Two motors with throwing wheels sit above and below a 47 mm barrel, and one plate must hold both so that the gap between the wheels stays true. Take the barrel's axis as datum: y out toward the motors, z up, x along the barrel from the wheels' centre.

The wheels run in the plane y = 0 with shafts at z ±42. The motors' faces are at y 13. Each motor is 27.7 mm across, with a 1 mm round at the edge of its face. It has an 8 mm boss, 2 mm high, round its shaft and two M2.5 threads 16 mm apart along x. The barrel offers four bosses at y 27, at x ±9.5, z ±14, for 2.9 mm screws. It also has a guard round each wheel, which reaches y 10.5 and is open toward the motor.

A ball forces the wheels apart with about 13 N each. As the tyres wear, each motor must be able to move 1 mm inward. A motor must also come out with its wheel still on the shaft. The motors get warm. We need 10,000 a year.

One plate spans both motors, so the wheel gap depends on a single stamped part. Aluminium stays stiff when the motors are warm and carries some of their heat away.

The barrel stands in the way of a flat plate, so it becomes a hat section: a crown on the bosses at y 27, and two flanges at y 11 to 13 for the motors. The crown is 48 mm wide inside and clears the 47 mm barrel. The worst bending is at the crown's screw holes: 13 N x 28 mm = 364 N mm on 23.6 x 2 mm gives 23 MPa, far below what 5052-H32 bears. Bending of crown, web and flange together lets each wheel move out by at most 13 N x 28,800 mm³ / (70,000 MPa x 20 mm⁴) = 0.27 mm while a ball passes. At so low a stress the plate springs back, and the gap stays as it was set. So 2 mm is enough, at a width of 30 mm.

Each flange has a slot 8.1 mm wide, open at its end, through which a motor slides out with its wheel on. The plate must come off the barrel first, because the guards stand in the wheels' way. The screw holes are slots too, 1 mm longer than round, for the tyre's wear. A progressive die cuts and bends the whole part.

The model, in FreeCAD:

```python
"""Motor plate. A hat section astride the barrel.
The program's x, y and z are the brief's z, x and y; the constants' names keep the brief's letters."""

import FreeCAD as App
import Part
from FreeCAD import Vector
from math import sqrt

CLEAR = 3.2
MOTOR_SCREW_CLEAR = 2.8
WHEEL_Z = 42
WHEEL_TAKE_UP = 1  # each motor slides in this far as its tyre wears
PLATE_T, PLATE_W, PLATE_Y, CROWN_Y, CROWN_Z = 2, 30, 11, 27, 24
PLATE_SCREWS = [(x, z) for x in (9.5, -9.5) for z in (14, -14)]
MOTOR_BOSS = 8
MOTOR_HOLES = (8, -8)


def outline(points, y):
    """A flat face through the points, upright at y; a third number rounds that square corner."""
    corners = [Vector(p[0], y, p[1]) for p in points]
    edges, ends = [], []
    for i, p in enumerate(points):
        corner = corners[i]
        if len(p) > 2:
            u = (corners[i - 1] - corner).normalize()
            v = (corners[(i + 1) % len(corners)] - corner).normalize()
            start, end = corner + u * p[2], corner + v * p[2]
            middle = corner + (u + v) * (p[2] * (1 - 1 / sqrt(2)))
            ends.append((start, end, Part.Arc(start, middle, end).toShape()))
        else:
            ends.append((corner, corner, None))
    for i, (start, end, arc) in enumerate(ends):
        if arc:
            edges.append(arc)
        edges.append(Part.LineSegment(end, ends[(i + 1) % len(ends)][0]).toShape())
    return Part.Face(Part.Wire(edges))


def slot(x1, x2, y, width, height):
    """An upright slot cutter along x, between the centres of its round ends."""
    x1, x2 = sorted((x1, x2))
    r = width / 2
    a, b = Vector(x1, y - r, 0), Vector(x2, y - r, 0)
    c, d = Vector(x2, y + r, 0), Vector(x1, y + r, 0)
    wire = Part.Wire([
        Part.LineSegment(a, b).toShape(),
        Part.Arc(b, Vector(x2 + r, y, 0), c).toShape(),
        Part.LineSegment(c, d).toShape(),
        Part.Arc(d, Vector(x1 - r, y, 0), a).toShape(),
    ])
    return Part.Face(wire).extrude(Vector(0, 0, height))


PLATE_BEND, PLATE_CORNER = 2, 10
PLATE_END = WHEEL_Z + PLATE_W / 2

t, r = PLATE_T, PLATE_BEND
upper = [(PLATE_END, PLATE_Y + t), (CROWN_Z + t, PLATE_Y + t, r), (CROWN_Z + t, CROWN_Y + t, r + t)]
lower = [(CROWN_Z, CROWN_Y, r), (CROWN_Z, PLATE_Y, r + t), (PLATE_END, PLATE_Y)]
across = lambda points: [(-p[0], *p[1:]) for p in points[::-1]]
profile = outline(upper + across(upper) + across(lower) + lower, -PLATE_W / 2)
plate = profile.extrude(Vector(0, PLATE_W, 0))

corner_edges = [
    e for e in plate.Edges
    if abs(abs(e.CenterOfMass.x) - PLATE_END) < 1e-4 and abs(abs(e.CenterOfMass.y) - PLATE_W / 2) < 1e-4
]
plate = plate.makeFillet(PLATE_CORNER, corner_edges)

height = CROWN_Y + 5
inner = WHEEL_Z - WHEEL_TAKE_UP
cutters = []
for s in (1, -1):  # a motor slides in from the end with its wheel on
    cutters.append(slot(s * inner, s * (2 * PLATE_END - inner), 0, MOTOR_BOSS + 0.1, height))
    for y in MOTOR_HOLES:
        cutters.append(slot(s * inner, s * WHEEL_Z, y, MOTOR_SCREW_CLEAR, height))
for x, z in PLATE_SCREWS:
    cutters.append(Part.makeCylinder(CLEAR / 2, height, Vector(z, x, 0)))

result = plate.cut(cutters)
Part.show(result)
```
